- Holds two lever switches in a milling slide and is the slide's lower end stop.
- Datum: x from the centre plane, y from the column's lower end, z from the underside of a 2 mm inner plate, to which it is screwed from below: M2 at x ±4, y 48 and 68.
- Switches: 6.4 thick, at x ±10.8 to ±17.2, each with two M2 holes 9.5 apart round z 1. Hole lines: y 31.4 left, 26.9 right.
- Two posts, x ±13.5 to ±19.5, from z 3.5 up, move toward y 0. Levers trip 8.8 ±0.8 behind the hole lines and are fully closed at 7.1. The posts must stop in between.
- The plate's windows start 4 ahead of the hole lines and can take the push.
- 440 N, perhaps on one post.
- Trough round it: x ±21.4, floor at z -10.3.
- Four thin leads need an anchor. 500 a year.

Switch and stop must agree within tenths, so one piece carries both. It is 2 mm S355, laser-cut with two bends: a base under the inner plate and two webs, each with an upright leg.

Each leg's rear edge lies 7.3 mm behind its hole line. That is 1.5 mm past the nominal trip, and 0.2 before the lever is fully closed, so the leg takes the blow and not the switch. The front edge lies 4 mm ahead, against the window's edge, which relieves the M2 screws.

The leg's top corners have a 4 mm radius. That leaves 2.5 mm of straight edge for a post: 440 N on 2 x 2.5 mm is 88 MPa.

The switches lie against the legs' inner faces; countersunk holes keep their screws flush outside. The webs end 0.6 mm above the trough's floor. The right one runs 10 mm further and has a slot for the leads' cable tie.

The part in CadQuery (millimetres):

```python
"""Switch carrier. x and y are the brief's; z is the column's, from its outer face, 11.5 below the inner plate's underside."""

import math

import cadquery as cq

M2 = 2
CLEAR = {M2: 2.4}
LEDGE_Z = 11.5
SHEET, BEND_R = 2, 1.6
SWITCH_X, SWITCH_Z, SWITCH_Y = 14, 12.5, {-1: 31.4, 1: 26.9}
SWITCH_W = 6.4
SWITCH_HOLES = 9.5
LEG_X, LEG_FRONT, LEG_BACK, LEG_BOTTOM, LEG_TOP, LEG_R, LEG_SINK = SWITCH_X + SWITCH_W / 2, 4, 7.3, 1.8, 21.5, 4, 4.5
LEG_BEND_Z = LEDGE_Z - SHEET - BEND_R
BASE_FROM, BASE_TO, BASE_EDGE = 44, 72, 4  # under the inner plate
CARRIER_SCREWS = [(side * BASE_EDGE, y) for side in (-1, 1) for y in (BASE_FROM + BASE_EDGE, BASE_TO - BASE_EDGE)]
TAIL = 10
TIE_W = 2.5
TIE_ROOM = 2.2
TIE_Y = BASE_TO + TAIL / 2


def bent_base():
    """The switch carrier's base with its two bends."""
    bend_x = LEG_X - BEND_R
    inner, outer = BEND_R * math.sqrt(0.5), (BEND_R + SHEET) * math.sqrt(0.5)
    half = (
        cq.Workplane("XZ", origin=(0, BASE_FROM, 0))
        .moveTo(0, LEDGE_Z - SHEET)
        .lineTo(bend_x, LEDGE_Z - SHEET)
        .threePointArc((bend_x + inner, LEG_BEND_Z + inner), (LEG_X, LEG_BEND_Z))
        .lineTo(LEG_X + SHEET, LEG_BEND_Z)
        .threePointArc((bend_x + outer, LEG_BEND_Z + outer), (bend_x, LEDGE_Z))
        .lineTo(0, LEDGE_Z)
        .close()
        .extrude(BASE_FROM - BASE_TO)
    )
    return (
        half.union(half.mirror("YZ"))
        .copyWorkplane(cq.Workplane("XY", origin=(0, 0, LEDGE_Z)))
        .pushPoints(CARRIER_SCREWS)
        .hole(CLEAR[M2])
    )


def web(side):
    """One side of the switch carrier with its upright leg."""
    front, back, end = SWITCH_Y[side] - LEG_FRONT, SWITCH_Y[side] + LEG_BACK, BASE_TO + (TAIL if side > 0 else 0)
    middle = side * (LEG_X + SHEET / 2)
    body = (
        cq.Workplane("YZ", origin=(side * LEG_X, 0, 0))
        .polyline([(front, LEG_BOTTOM), (end, LEG_BOTTOM), (end, LEG_BEND_Z), (back, LEG_BEND_Z), (back, LEG_TOP), (front, LEG_TOP)])
        .close()
        .extrude(side * SHEET)
        .edges("|X and >Z")
        .fillet(LEG_R)
        .edges(cq.selectors.NearestToPointSelector((middle, back, LEG_BEND_Z)))
        .fillet(2)
    )
    if side > 0:
        tie = cq.Workplane("XY").box(2 * SHEET, TIE_W + 0.5, SHEET)
        body = body.cut(tie.translate((middle, TIE_Y, LEG_BEND_Z - TIE_ROOM - SHEET / 2)))
    return body


carrier = bent_base().union(web(-1)).union(web(1))
for side, y in SWITCH_Y.items():
    outside = cq.Plane(origin=(side * (LEG_X + SHEET), 0, 0), xDir=(0, side, 0), normal=(side, 0, 0))
    carrier = (
        carrier.copyWorkplane(cq.Workplane(outside))
        .pushPoints([(side * y, SWITCH_Z + up * SWITCH_HOLES / 2) for up in (-1, 1)])
        .cskHole(M2 + 0.2, LEG_SINK, 90, depth=SHEET)
    )

result = carrier
```
